The main shell of a hand-worked 1:20 forklift; everything else hangs on it. Indoors, 20,000 a year. Millimetres; x forward from the front axle, y sideways, z up from the floor.
- Guard pegs, 2.5 diameter: (-69, ±28.35) seated at z 39; (-6.8, ±28.3) at z 43.7. A hand puts 50 N on the guard.
- Tilt barrels: eyes 4 wide on 2.5 pins at (-14, ±21.5, 45).
- Chassis: 2.2 screws from below at (-61, 0) and (-26, 0); seats at z 13.5.
- Deck at z 39: hood screws, 2.2, at (-46, ±8); mat pegs, 2, at (-26, ±16); tangs 1.5x4 at (-1.55, ±10), 3x2 at (-10.4, 4), 4x2.2 at (-17, -15.6).
- Counterweight: starts at x -87.1, open ±24.5 to x -96.5 for a lid at z 60.
- Tyres: 40x13, outer face y 35, at x 0; 31x10, face 32, at x -95.
- A boarding step each side.

So many seats in one piece, 20,000 times a year, call for a casting. I choose zinc, die cast and painted, as one shell open below, so that the core draws straight down. The deck is 1.5 mm thick and the sills about 1.7 to 1.9 mm. The steps are recesses about 3 mm deep, which the main die can't release, so each side gets a slide.

The two lugs for each tilt barrel, one on the deck and one on the fender, stand 4.3 mm apart, 0.15 mm clear of the eye on each side. They are drilled 2.6 mm in line, so that both barrels swing on one axis.

Two 4.8 mm posts come down to the chassis with 1.9 mm pilot holes, in which the 2.2 mm screws form their threads. A 2.8 mm core from above thins the posts where they join the deck. The 12 mm between it and the pilot hole stays solid, about 5 mm thick, and may hold pores, but no thread lies there. Peg holes and tang slots are 0.25 mm over size. Under the front guard pegs the seat is 2.8 mm thick.

The part in CadQuery (millimetres):

```python
"""Body."""

from math import cos, radians, sin, tan
import cadquery as cq

DRAFT, FINE = 1, 0.6  # degrees; FINE on the lugs, between which the tilt barrels swing
WALL = 1.5
PLAY = 0.25
PEG_HOLE = 2 + PLAY
HOLLOW_PEG = (2.5, 1.2)  # zinc pegs have a cored end, which is spun over with about 150 N, a seventh of what buckles a guard post
SCREW_HOLE = 2.5
PILOT = 1.9
PILOT_DEPTH = 5.7
SILL_Z, ARCH_Z, DECK_Z, BODY_Y = 12, 35, 39, 33.2
UNDER_DECK = DECK_Z - WALL
BODY_REAR, ARCH_X, SILL_REAR, DECK_FRONT = -87, -81.6, -72.5, 1
FLAP_X, FLAP_LEAN, FLAP_T = -26.8, 15, 1.7
KNEE_Z, FENDER_RISE, FENDER_TIP, FENDER_Y, WELL_Y = 41.1, 9, 10.5, 35.2, 19.2
STEP_X, STEP_Z, STEP_Y = -30.6, (23.5, 31), 30
COVER_FRONT, COVER_Y, COVER_Z, NOTCH_X, NOTCH_Y = -71.7, 29.2, 60, -96.5, 24.5
LID_X, LID_Y, LID_H, VENT = (-95, -85), 20.5, 0.8, (-89.5, 15.5)
FOOT_X, FOOT_Z, FLAT_X, FLAT_Y = (-10, -3.7), (43.7, 49.4), (-3, 6.5), 26
BODY_POSTS, POST_D, POST_CORE = [(-61, 0), (-26, 0)], 4.8, 7.5
FLOOR_Z = SILL_Z + WALL
HOOD_POSTS = [(-46, -8), (-46, 8)]
MAT_PEGS = [(-26, -16), (-26, 16)]
COWL_X = -0.8
COWL_TANGS = [(COWL_X - WALL / 2, y) for y in (-10, 10)]
COWL_TANG = (WALL, 4)
COLUMN_TANG = (3, 2)
BRAKE_TANG = (4, 2.2)
WHEEL_X = -27.6
COLUMN_Y = 4
WHEEL_Z = 77.7
COLUMN_LEAN = 24
COLUMN_LENGTH = (WHEEL_Z - DECK_Z) / cos(radians(COLUMN_LEAN))
COLUMN_FOOT = (WHEEL_X + COLUMN_LENGTH * sin(radians(COLUMN_LEAN)), COLUMN_Y)
BRAKE = (-17, -15.6)
GUARD_PEGS = [(-69, 28.35, DECK_Z, WALL), (-6.8, 28.3, FOOT_Z[0], 2.8)]  # x, y, seat, grip
MAST_X = (15, 23)
LUG = (-14, 45)
LUG_R = 3.1
LUGS_Y = [(17.9, 19.35), (23.65, 26.4)]
RIVET_HOLE = 2.6
SIDES = (-1, 1)


def slope(angle):
    return tan(radians(angle))


def flap_x(z):
    return FLAP_X + (z - SILL_Z) * slope(FLAP_LEAN)


def fender_z(x):
    return KNEE_Z + (x - flap_x(KNEE_Z)) * slope(FENDER_RISE)


def rect(u0, u1, v0, v1, r=0):
    return [(u0, v0, r), (u1, v0, r), (u1, v1, r), (u0, v1, r)]


def sketched(corners):
    """A sketch from corners (u, v) or (u, v, radius)."""
    outline = cq.Wire.makePolygon([cq.Vector(c[0], c[1], 0) for c in corners], close=True)
    sketch = cq.Sketch().face(outline)
    for u, v, r in [c for c in corners if len(c) == 3 and c[2]]:
        sketch = sketch.reset().vertices(cq.selectors.NearestToPointSelector((u, v, 0))).fillet(r)
    return sketch.reset()


def pad(axis, start, end, outline, draft=0):
    """Extrudes a list of corners along an axis; it narrows from start to end by the draft.

    Sketch axes: y z for "x", x z for "y", x y for "z".
    """
    plane, way = {"x": ("YZ", 1), "y": ("XZ", -1), "z": ("XY", 1)}[axis]
    return (
        cq.Workplane(plane)
        .workplane(offset=way * start)
        .placeSketch(sketched(outline))
        .extrude(way * (end - start), taper=draft)
    )


def pegs(start, end, centres, d, draft):
    """Round drafted pegs or holes along z, d across at start."""
    h = abs(end - start)
    way = cq.Vector(0, 0, 1 if end > start else -1)
    return cq.Workplane("XY").newObject(
        [cq.Solid.makeCone(d / 2, d / 2 - h * slope(draft), h, cq.Vector(x, y, start), way) for x, y in centres]
    )


def holes(start, end, centres, d):
    """Straight round holes along z."""
    return cq.Workplane("XY", origin=(0, 0, start)).pushPoints(centres).circle(d / 2).extrude(end - start)


def arch(x, z, r, bottom, y0, y1):
    """A lug: round above its pin, flaring down to its root."""
    return (
        cq.Workplane("XZ", origin=(0, y0, 0))
        .moveTo(x - r, z)
        .threePointArc((x, z + r), (x + r, z))
        .lineTo(x + r + 0.1, bottom)
        .lineTo(x - r - 0.1, bottom)
        .close()
        .extrude(y0 - y1)
    )


SIDE_PANEL = [(BODY_REAR - 0.5, 65), (BODY_REAR, ARCH_Z), (ARCH_X, ARCH_Z, 1.5), (SILL_REAR, SILL_Z), (FLAP_X + 1, SILL_Z), (flap_x(65) + 1, 65)]
STEP = [(STEP_X, STEP_Z[0]), (flap_x(STEP_Z[0]), STEP_Z[0]), (flap_x(STEP_Z[1]), STEP_Z[1]), (STEP_X, STEP_Z[1])]
FENDER = [(FLAP_X, SILL_Z), (FLAP_X + FLAP_T, SILL_Z), (flap_x(KNEE_Z - 1.3) + FLAP_T, KNEE_Z - 1.3),
          (FENDER_TIP, fender_z(FENDER_TIP) - WALL), (FENDER_TIP, fender_z(FENDER_TIP), 0.6), (flap_x(KNEE_Z), KNEE_Z, 1)]


def body_room():
    room = pad("z", SILL_Z - 1, UNDER_DECK, rect(NOTCH_X - 4, MAST_X[0], WALL + 0.2 - BODY_Y, BODY_Y - WALL - 0.2), DRAFT)
    for s in SIDES:  # backing of the step recess
        room = room.cut(pad("z", DECK_Z, STEP_Z[0] - 1.2, rect(STEP_X - WALL, MAST_X[1], s * (STEP_Y - 1.4), s * FENDER_Y), DRAFT))
    room = room.edges(">Z").fillet(0.5)
    room = room.union(pad("z", UNDER_DECK, COVER_Z - WALL, rect(NOTCH_X - 4, COVER_FRONT - WALL, WALL - COVER_Y, COVER_Y - WALL, 1), DRAFT))
    return room.edges(">Z").fillet(0.5)


drilled = True

body = pad("z", SILL_Z, DECK_Z, rect(BODY_REAR - 5, 0, -BODY_Y, BODY_Y), 0.7).edges("|X and >Z").fillet(0.9)
body = body.union(pad("z", DECK_Z, COVER_Z, rect(BODY_REAR - 5, COVER_FRONT, -COVER_Y, COVER_Y, 1.5), DRAFT))
body = body.edges(">Z").fillet(0.8)
body = body.intersect(pad("y", -40, 40, SIDE_PANEL))

fenders = (
    pad("y", WELL_Y + 0.2, 40, FENDER)
    .intersect(pad("z", SILL_Z, 50, rect(FLAP_X - 5, MAST_X[0], 0, FENDER_Y), 0.7))
    .mirror("XZ", union=True)
)
body = body.union(fenders).cut(body_room())
body = body.union(pad("z", UNDER_DECK, DECK_Z, rect(flap_x(UNDER_DECK), DECK_FRONT, -WELL_Y - 1, WELL_Y + 1)))

knee = flap_x(UNDER_DECK) + 0.5
fittings = pad("x", knee, FENDER_TIP, [(WELL_Y, UNDER_DECK), (WELL_Y + 1.6, UNDER_DECK), (WELL_Y + 1.8, 47), (WELL_Y + 0.2, 47)])
fittings = fittings.intersect(
    pad("y", 0, 40, [(knee, UNDER_DECK), (FENDER_TIP - 0.3, UNDER_DECK), (FENDER_TIP, fender_z(FENDER_TIP) - 1), (flap_x(KNEE_Z) + 1, KNEE_Z - 0.5)])
)
for (y0, y1), root in zip(LUGS_Y, (DECK_Z - 0.5, KNEE_Z + 0.2)):
    lug = arch(*LUG, LUG_R, root, y0, y1)
    fittings = fittings.union(lug.intersect(pad("z", root, 50, rect(LUG[0] - 5, LUG[0] + 5, y0, y1), FINE)))
x, y, seat, grip = GUARD_PEGS[1]
fittings = fittings.union(pad("z", seat - grip, seat, rect(FOOT_X[0] - 0.1, FOOT_X[1] + 0.1, FLAT_Y + 0.2, y + 2, 0.5)))
x0, x1 = FLAT_X[0], FLAT_X[1] + WALL
fittings = fittings.union(
    pad("y", WELL_Y + 1, FLAT_Y + WALL, [(x0, FOOT_Z[0] - WALL), (x1, FOOT_Z[0] - WALL), (x1 + 0.2, fender_z(x1) - 1), (x0, fender_z(x0) - 1)])
)
body = body.union(fittings.mirror("XZ", union=True))

for s in SIDES:  # flats that clear the tilt barrels
    body = body.cut(pad("z", 47, FOOT_Z[0], rect(*FLAT_X, s * (WELL_Y - 1), s * FLAT_Y), 3))
    body = body.cut(pad("y", s * STEP_Y, s * FENDER_Y, STEP))

# Radiator lid, reaching into the counterweight, with two pear-shaped vents
body = body.union(pad("z", COVER_Z - WALL, COVER_Z, rect(NOTCH_X + 0.2, LID_X[1], 0.2 - NOTCH_Y, NOTCH_Y - 0.2, 1), DRAFT))
body = body.union(pad("z", COVER_Z, COVER_Z + LID_H, rect(*LID_X, -LID_Y, LID_Y, 1), 10))
for s in SIDES:
    x, y = VENT[0], s * VENT[1]
    body = body.cut(
        pad("z", COVER_Z + LID_H, COVER_Z - WALL, [(x - 4.5, y, 0.6), (x + 0.5, y - 2.4, 2), (x + 3.2, y, 1.4), (x + 0.5, y + 2.4, 2)])
    )

# Posts for the base, cored from above, and holes for what stands on the deck
body = (
    body.union(pegs(FLOOR_Z, UNDER_DECK, BODY_POSTS, POST_D, -0.8))
    .cut(pegs(FLOOR_Z, FLOOR_Z + PILOT_DEPTH, BODY_POSTS, PILOT, DRAFT))
    .cut(pegs(DECK_Z, DECK_Z - POST_CORE, BODY_POSTS, 2.8, 2))
    .cut(holes(DECK_Z, UNDER_DECK, HOOD_POSTS, SCREW_HOLE))
    .cut(holes(DECK_Z, UNDER_DECK, MAT_PEGS, PEG_HOLE))
)
for x, y, seat, grip in GUARD_PEGS:
    body = body.cut(holes(seat, seat - grip, [(x, -y), (x, y)], HOLLOW_PEG[0] + PLAY))
for at, (w, h) in [(COLUMN_FOOT, COLUMN_TANG), (BRAKE, BRAKE_TANG), *[(at, COWL_TANG) for at in COWL_TANGS]]:
    body = body.cut(cq.Workplane("XY", origin=(*at, UNDER_DECK)).rect(w + PLAY, h + PLAY).extrude(WALL))
if drilled:
    body = body.cut(cq.Workplane("XZ", origin=(0, BODY_Y, 0)).pushPoints([LUG]).circle(RIVET_HOLE / 2).extrude(2 * BODY_Y))

result = body
```
